When a gripper is fitted to its shaft, its plate has to be levelled by a screw before the clamping screws are tightened. This small piece stands out from the gripper plate's rear face and carries that M8 jack screw. The screw runs vertically, 22 mm from the face, and pushes down on a pad on the shaft's mounting plate. That plate's top edge is 8 mm below the underside of this piece. A lock nut sits on top and needs a spanner.

Normally the screw carries only the gripper. If the clamping screws slip under a full load, about 1,000 N comes onto it. One per machine, 60 a year.

The screw pushes at 22 mm from the plate, so the piece is a short bracket in bending. It is a flat tab of 8 mm S355, 24 mm wide, welded on edge to the gripper plate. At the root, 1,000 N × 22 mm over 256 mm³ gives 86 MPa, which covers the slip case.

The same 8 mm gives the M8 thread an engagement of one diameter, so no nut has to be welded on. The hole has 8 mm of steel on each side and 8 mm to the free end, which makes the tab 34 mm long. The thread is tapped after welding, clear of heat and spatter.

Laser cutting gives the outline, with R 5 on the two free corners, where a fitter's hand passes with the spanner.

The model, in CadQuery:

```python
"""Jack lug."""

import cadquery as cq

PLATE_Y = -40
JACK_Y = -62
JACK_W = 24
JACK_T = 8
JACK_LUG_L = 34

lug = (
    cq.Workplane("XY")
    .center(0, -JACK_LUG_L / 2)
    .rect(JACK_W, JACK_LUG_L)
    .extrude(JACK_T)
    .edges("|Z and <Y")
    .fillet(5)
    .faces(">Z")
    .workplane(origin=(0, JACK_Y - PLATE_Y, JACK_T))
    .hole(8)
)

result = lug
```
